- Keeps the sheet-metal door of a robot's control cabinet flat, so that its hollow seal, squeezed by 1 mm, touches all round.
- The door is 2 mm steel, 530 mm wide, hinged on one edge and held by two locks near the other. It is 745 mm high at the hinged edge and rises to a peak 985 mm high, which lies 219 to 325 mm from the lock edge.
- Two stiffeners stand upright on its inner face, 140 and 410 mm from the lock edge. Each is joined to the door for good before painting.
- The cabinet's opening behind the door runs from 15 to 730 mm above the door's lower edge on the shorter line. The stiffener has to pass through it as the door swings.
- Wiring begins 35 mm behind the door's inner face.
- The outside is a visible painted surface.
- 400 a year.

A flat bar would add weight before it added stiffness; depth is what counts. I fold a channel from 2 mm DC01, the door's own steel and gauge, so that the two spot-weld well. Plug welds would need holes in the web, and it has none. A broad, flat electrode on the door's outside keeps the marks there shallow, and they are dressed before painting.

It is 40 mm wide and 16 deep. Its second moment of area is about 3,000 mm⁴, against 27 for the same width of door sheet. Sixteen millimetres leave 19 to the wiring.

The web lies on the door and the legs point inward. This gives a broad face to weld through, and the open side lets paint reach the inside. A closed hat section would trap bare steel.

At 660 mm long it fits the 715 mm opening with 27 mm to spare at each end when centred, so it clears the frame as the door swings. The ends are cut square. One blank and two bends make it, with an inner radius of 2 mm.

The door's peak is the weak spot. It stands some 280 mm above the stiffeners' upper ends, and there only the 2 mm sheet holds the seal down. A seal force of 20 N a metre would bend its top outward by about 1 mm, which is the whole squeeze. I don't know the seal's force, so contact at the peak is still open. Shut the first door on strips of paper there. If they slip out freely, give the door a third lock like the other two, midway across the peak and 50 mm under its top edge, with its tongue behind the cabinet's frame. A short channel there would hang on the thin sheet between the stiffeners, and tilt with it.

The model, in build123d:

```python
"""Door stiffener, drawn lying along y with its middle at the origin. The web's face that meets the door is on z = 0, and the legs point to +z, into the cabinet."""

from build123d import *

SHEET = 2
SHEET_R = 2
STIFFENER_L = 660
STIFFENER_W = 40
STIFFENER_H = 16


def inset(points, by, closed=True):
    """A counter-clockwise outline moved inward, or an open line moved to its left."""
    ways = [(Vector(q) - Vector(p)).normalized() for p, q in zip(points, [*points[1:], points[0]])]
    ways = [ways[-1], *ways] if closed else [ways[0], *ways[:-1], ways[-2]]
    out = []
    for p, a, b in zip(points, ways, ways[1:]):
        left_a, left_b = Vector(-a.Y, a.X), Vector(-b.Y, b.X)
        out.append(tuple(Vector(p) + (left_a + left_b) * (by / (1 + left_a.dot(left_b))))[:2])
    return out


def folded_strip(points, t, r):
    """The section of a folded strip: one face runs through the points, and the metal lies to its right."""
    other = inset(points, -t, closed=False)
    with BuildSketch() as strip:
        Polygon(*other, *points[::-1], align=None)
        for k in range(1, len(points) - 1):
            right = (Vector(points[k]) - Vector(points[k - 1])).cross(Vector(points[k + 1]) - Vector(points[k])).Z < 0
            for corner, outside in ((points[k], right), (other[k], not right)):
                fillet(strip.vertices().sort_by_distance((*corner, 0))[0], r + t * outside)
    return strip.sketch


half = STIFFENER_W / 2
with BuildPart() as channel:
    extrude(Plane.XZ * folded_strip([(half, STIFFENER_H), (half, 0), (-half, 0), (-half, STIFFENER_H)], SHEET, SHEET_R), STIFFENER_L / 2, both=True)

result = channel.part
```
